- Last gear of the drive that rolls a robot's forearm. Positions run along the shaft's axis, x, from the elbow axis.
- Torque: 1,320 N m rated, 2,600 peak, both ways; 28 rpm, in oil.
- Driven by a 12-tooth pinion, module 3, 20°, shifted +0.35, 139.5 mm away, from x −260 to −209. The stage's ratio is 6.75.
- Shaft Ø95.08 with two opposite keys, 25 × 14 × 50 mm, centred at x −229.5, standing 5 mm proud.
- Ahead, the shaft steps up to Ø100 at x −200.5; round this shoulder a bearing shim, Ø100 to 120, ends at the same x. Behind, a lock nut, Ø120, presses at x −262.
- Gear room: Ø256 up to x −205; a Ø140 bore beyond.
- It must come off for bearing changes. Teeth can't be ground after hardening.
- 2,000 a year.

The ratio fixes 81 teeth. The wheel is shifted by −0.35 to match its pinion, so the centre distance stays at 139.5 mm. At peak the teeth carry 2,600 / 0.1215 = 21 kN, which calls for hardened flanks: 16MnCr5, turned, hobbed and case-hardened. The teeth are cut 0.16 mm thin, 0.09 for growth in the quench and 0.07 for play, and the bore is ground true to them afterwards.

The face is 48 mm wide, within the pinion's 51, so the full width always meshes. The tip diameter of 246.9 mm leaves 4.5 mm to the wall.

Hubs of Ø116 run from nut to shim, 61.5 mm in all. The nut clamps the wheel against the shaft's shoulder, and the shim's thickness sets the bearing's preload. The 95 mm bore shrinks onto the shaft with 0.08 mm of grip. Two keyways back it up; without the grip, the keys would see 219 MPa at peak.

Four M12 threads on Ø170 in the rear face take a puller. They are kept soft in hardening.

CAD program (CadQuery, mm):

```python
"""Roll wheel, drawn along z: z here is the brief's x, from the same zero."""

from math import acos, atan2, cos, degrees, hypot, pi, radians, sin, tan
import cadquery as cq

LEAD_IN = 0.6
TOOTH_PLAY, QUENCH_GROWTH = 0.07, 0.001
MODULE, TEETH, START, END, SHIFT = 3, 81, -258, -210, -0.35
NUT_X = -262
WHEEL_SHOULDER = -200.5
WHEEL_SEAT = 95
HUB_D = 116
SCREW, CORE, PITCH, THREAD = 12, 10.2, 1.75, 24
PULLER_CIRCLE = 170
KEY_WIDTH, KEY_HEIGHT, KEY_DEPTH = 25, 14, 9  # DIN 6885 A
TIP_D = MODULE * (TEETH + 2 + 2 * SHIFT)


def polar(radius, angle):
    return radius * cos(radians(angle)), radius * sin(radians(angle))


def backlash():
    return round(TOOTH_PLAY + QUENCH_GROWTH * MODULE * TEETH * tan(radians(20)), 2)


def blank():
    """The turned piece, with a chamfer on every outer corner."""
    bore, hub, rim, c = WHEEL_SEAT / 2, HUB_D / 2, TIP_D / 2, LEAD_IN
    return (
        cq.Workplane("XZ")
        .polyline([
            (bore + c, NUT_X), (hub - c, NUT_X), (hub, NUT_X + c), (hub, START),
            (rim - c, START), (rim, START + c), (rim, END - c), (rim - c, END),
            (hub, END), (hub, WHEEL_SHOULDER - c), (hub - c, WHEEL_SHOULDER),
            (bore + c, WHEEL_SHOULDER), (bore, WHEEL_SHOULDER - c), (bore, NUT_X + c),
        ])
        .close()
        .revolve(360, (0, 0), (0, 1))
    )


def tooth_gaps():
    """Involute gaps, 20 degrees, with the root fillet that a hob leaves; a tooth stands on +x."""
    pitch, pressure = MODULE * TEETH / 2, radians(20)
    base, tip = pitch * cos(pressure), TIP_D / 2 + 0.05
    root = TIP_D / 2 - 2.25 * MODULE
    half = (MODULE * (pi / 2 + 2 * SHIFT * tan(pressure)) - backlash()) / (2 * pitch) + tan(pressure) - pressure
    step, nose, foot = 360 / TEETH, MODULE / 4, []  # nose: the radius at the hob's tip
    land = MODULE * (pi / 4 - 1.25 * tan(pressure)) + backlash() / 2 - nose * tan(pi / 4 - pressure / 2)
    for slant in map(radians, (0, 30, 50, 63, 70)):
        roll = (pitch - root - nose) * tan(slant)
        across, height = roll + nose * sin(slant), root + nose * (1 - cos(slant))
        foot.append((hypot(across, height), step / 2 - degrees(atan2(across, height) - (roll - land) / pitch)))
    radii = [foot[-1][0] + (tip - foot[-1][0]) * share for share in (0, 0.15, 0.4, 0.7, 1)]
    flank = [(r, degrees(half - tan(acos(base / r)) + acos(base / r))) for r in radii]
    foot = foot[:-1] + flank[:1]

    outer, edge = tip + MODULE, flank[-1][1]
    gap = (
        cq.Workplane("XY", origin=(0, 0, START))
        .moveTo(*polar(outer, edge))
        .lineTo(*polar(tip, edge))
        .spline([polar(r, a) for r, a in flank[::-1]])
        .spline([polar(r, a) for r, a in foot[::-1]])
        .lineTo(*polar(root, step - foot[0][1]))
        .spline([polar(r, step - a) for r, a in foot])
        .spline([polar(r, step - a) for r, a in flank])
        .lineTo(*polar(outer, step - edge))
        .close()
        .extrude(END - START)
    )
    return cq.Compound.makeCompound(
        [gap.val().rotate(cq.Vector(0, 0, 0), cq.Vector(0, 0, 1), k * step) for k in range(TEETH)]
    )


def puller_holes():
    """The drill with its point, the thread at its major diameter."""
    depth = THREAD + 3 * PITCH
    tool = (
        cq.Workplane("XZ")
        .polyline([
            (0, 0), (SCREW / 2, 0), (SCREW / 2, THREAD), (CORE / 2, THREAD),
            (CORE / 2, depth), (0, depth + CORE / 2 / tan(radians(59))),
        ])
        .close()
        .revolve(360, (0, 0), (0, 1))
        .val()
    )
    return (
        cq.Workplane("XY", origin=(0, 0, START))
        .polarArray(PULLER_CIRCLE / 2, 45, 360, 4)
        .eachpoint(lambda loc: tool.moved(loc), useLocalCoordinates=True)
    )


keyway_top = WHEEL_SEAT / 2 - KEY_DEPTH + KEY_HEIGHT + 0.3

hub = blank().cut(tooth_gaps()).cut(puller_holes())

slot = (
    cq.Workplane("XY", origin=(0, 0, NUT_X - 1))
    .rect(2 * keyway_top, KEY_WIDTH)
    .extrude(WHEEL_SHOULDER - NUT_X + 2)
)

result = hub.cut(slot)
```
